This piece is both frame and circuit carrier of a small two-wheel classroom robot; 10,000 a year. Datum: midway between the wheels, x right, y forward, in mm.

Two gearmotors lie on top along y = 0. Their brackets bolt at (±27.2, ±9.3), M2. Motor wires, 0.6 thick, enter at (±11, ±4.45). Deck pillars: (±15.3, 10.3), M2.5. Caster underneath: (±11.5, 63), M2. Accessories: (±7.9, 83.3), M2. The card socket has 40 ways at 1.27 pitch; its 80 pins, 0.4 x 0.3, stand staggered in four rows, y = 16.0 to 21.7. Line sensors clip in at (±6.6, 75.5 ±1.9), holes 2.5.

Six 5 mm lamps a side run forward to y = 73, and a light sensor sits at (±26.4, 86.4).

Wheels turn outside x = ±40.8. Stay within y = -28 to 102. Pushing a card in puts 36 N up at the caster, against the front end of the socket's feet at y = 36.2. Front corners get 5 N prods.

The piece needs tracks, so I let the circuit board be the frame: FR4, 1.6 mm, etched and routed. It is 80 mm wide, which leaves 0.8 mm to each wheel.

The card push bends it most at the front end of the socket's feet: 36 × 26.8 = 965 N mm. The body there is 42 mm wide, so the stress is 54 MPa, easy for FR4.

Lamps and light sensors go on two curved arms, about 7 mm wide at the narrowest, with an 8 mm slot between arm and body. Free from the slot's end, an arm is 61 mm long and a 5 N prod would bend it 8 mm. A disc of 7.8 mm at y = 55.5 ties it to the nose and cuts that to about 2 mm.

Inside corners keep at least 0.8 mm radius for the router. Holes are 2.2 for M2, 2.7 for M2.5, and 0.8 for pins and wires.

The model, in CadQuery:

```python
"""Chassis board."""

from math import sqrt
import cadquery as cq

SIDES = (-1, 1)  # left, right; or rear, front
BOARD_T = 1.6
TAG_Y = 4
TAG_T = 0.3
LINK_D = 0.6
LINK_X = 11
M2_CLEAR, M25_CLEAR = 2.2, 2.7
BRACKET_X, BRACKET_HOLE_Y = 27.2, 9.3
CASTER_Y, CASTER_HOLE_X = 63, 11.5
CHASSIS_HALF, CHASSIS_REAR, CHASSIS_CORNER = 40, -13.1, 9
TAIL_HALF, TAIL_Y, NOTCH_Y, NOTCH_X = 6.4, -12.6, -8, 21.8
ARM_OUTER_R, ARM_INNER_X, ARM_BEND_Y, ARM_INNER_R = 360, 29, 45, 105
ARM_END_Y, ARM_TIP_Y = 86, 89.3
SLOT_Y, BODY_HALF = 32.5, 21
NOSE_Y, NOSE_SHOULDER, NOSE_FLANK = 90.3, (12.5, 82), (18.6, 69)
TIE_AT, TIE_D = (26, 55.5), 7.8
LOBE_AT, LOBE_D = (20, 53), 8.4
ROUTER_R = 0.8
ARM_HOLES, ARM_HOLE_D = ((31.8, 39.4), (23.8, 85.2)), 1.2
NOSE_HOLE = (7.9, 83.3)
SENSOR_CLIP_Y, SENSOR_CLIP_D = 1.9, 2.5  # TCRT5000
LINE_SENSOR_AT = (6.6, 75.5)
HOLDER_Y = 10.3
PILLAR_X = 15.3
WAYS, PITCH = 40, 1.27
WAY_X = [(k - (WAYS - 1) / 2) * PITCH for k in range(WAYS)]
FLAT_SOCKET_DEPTH, SOCKET_MOUTH_Y = 14, 36.2
PIN_ROW_FIRST, PIN_ROW_PITCH, PIN_HOLE_D = 0.5, 1.9, 0.8  # behind the body


def both(*points):
    """Points of the right side, and their mirror images."""
    return [(side * x, y) for side in SIDES for x, y in points]


def pin_row(way, upper):
    """How far behind the flat socket's body a pin goes down."""
    return PIN_ROW_FIRST + PIN_ROW_PITCH * (2 * upper + way % 2)


SOCKET_BACK_Y = SOCKET_MOUTH_Y - FLAT_SOCKET_DEPTH
SOCKET_PINS = [(x, SOCKET_BACK_Y - pin_row(way, upper)) for upper in (1, 0) for way, x in enumerate(WAY_X)]
BRACKET_HOLES = both((BRACKET_X, -BRACKET_HOLE_Y), (BRACKET_X, BRACKET_HOLE_Y))
CASTER_HOLES = both((CASTER_HOLE_X, CASTER_Y))
PILLARS = both((PILLAR_X, HOLDER_Y))
MOTOR_LINK_Y = TAG_Y + (TAG_T + LINK_D) / 2
MOTOR_LINKS = both((LINK_X, -MOTOR_LINK_Y), (LINK_X, MOTOR_LINK_Y))


def chassis_blank():
    arm_outer = lambda y: (CHASSIS_HALF - ARM_OUTER_R + sqrt(ARM_OUTER_R**2 - y**2), y)
    arm_inner = lambda y: (ARM_INNER_X - ARM_INNER_R + sqrt(ARM_INNER_R**2 - (y - ARM_BEND_Y) ** 2), y)
    slot_r = (ARM_INNER_X - BODY_HALF) / 2
    nose_drop = NOSE_Y - NOSE_SHOULDER[1]
    nose_r = (NOSE_SHOULDER[0] ** 2 + nose_drop**2) / (2 * nose_drop)
    nose = lambda x: (x, NOSE_Y - nose_r + sqrt(nose_r**2 - x**2))
    half = (
        cq.Workplane("XY")
        .moveTo(0, TAIL_Y)
        .lineTo(TAIL_HALF, TAIL_Y)
        .lineTo(TAIL_HALF, NOTCH_Y)
        .lineTo(NOTCH_X, NOTCH_Y)
        .lineTo(NOTCH_X, CHASSIS_REAR)
        .lineTo(CHASSIS_HALF - CHASSIS_CORNER, CHASSIS_REAR)
        .tangentArcPoint((CHASSIS_HALF, CHASSIS_REAR + CHASSIS_CORNER), relative=False)
        .lineTo(*arm_outer(0))
        .threePointArc(arm_outer(ARM_END_Y / 2), arm_outer(ARM_END_Y))
        .threePointArc(((arm_outer(ARM_END_Y)[0] + arm_inner(ARM_END_Y)[0]) / 2, ARM_TIP_Y), arm_inner(ARM_END_Y))
        .threePointArc(arm_inner((ARM_END_Y + ARM_BEND_Y) / 2), arm_inner(ARM_BEND_Y))
        .lineTo(ARM_INNER_X, SLOT_Y)
        .threePointArc((BODY_HALF + slot_r, SLOT_Y - slot_r), (BODY_HALF, SLOT_Y))
        .lineTo(BODY_HALF, LOBE_AT[1])
        .threePointArc(NOSE_FLANK, NOSE_SHOULDER)
        .threePointArc(nose(NOSE_SHOULDER[0] / 2), (0, NOSE_Y))
        .close()
        .extrude(BOARD_T)
    )
    tie = cq.Workplane("XY").center(*TIE_AT).circle(TIE_D / 2).extrude(BOARD_T)  # ties the arm to the nose
    lobe = cq.Workplane("XY").center(*LOBE_AT).circle(LOBE_D / 2).extrude(BOARD_T)
    tail_corners = cq.selectors.BoxSelector((TAIL_HALF - 1, CHASSIS_REAR - 1, -1), (NOTCH_X + 1, NOTCH_Y + 1, BOARD_T + 1))
    inside_corners = cq.selectors.BoxSelector(
        (NOSE_SHOULDER[0] - 1, LOBE_AT[1] - LOBE_D / 2 - 1, -1), (ARM_INNER_X, NOSE_SHOULDER[1] + 1, BOARD_T + 1)
    )
    return (
        half.union(tie)
        .union(lobe)
        .edges("|Z")
        .edges(tail_corners)
        .fillet(2)
        .edges("|Z")
        .edges(inside_corners)
        .fillet(ROUTER_R)  # inside corners keep the router's radius
        .mirror("YZ", union=True)
    )


board = chassis_blank()
for d, places in (
    (M2_CLEAR, BRACKET_HOLES + CASTER_HOLES + both(NOSE_HOLE)),
    (M25_CLEAR, PILLARS),
    (ARM_HOLE_D, both(*ARM_HOLES)),
    (PIN_HOLE_D, SOCKET_PINS + MOTOR_LINKS),
    (SENSOR_CLIP_D, both(*[(LINE_SENSOR_AT[0], LINE_SENSOR_AT[1] + side * SENSOR_CLIP_Y) for side in SIDES])),
):
    board = board.cut(cq.Workplane("XY").pushPoints(places).circle(d / 2).extrude(BOARD_T))

result = board
```
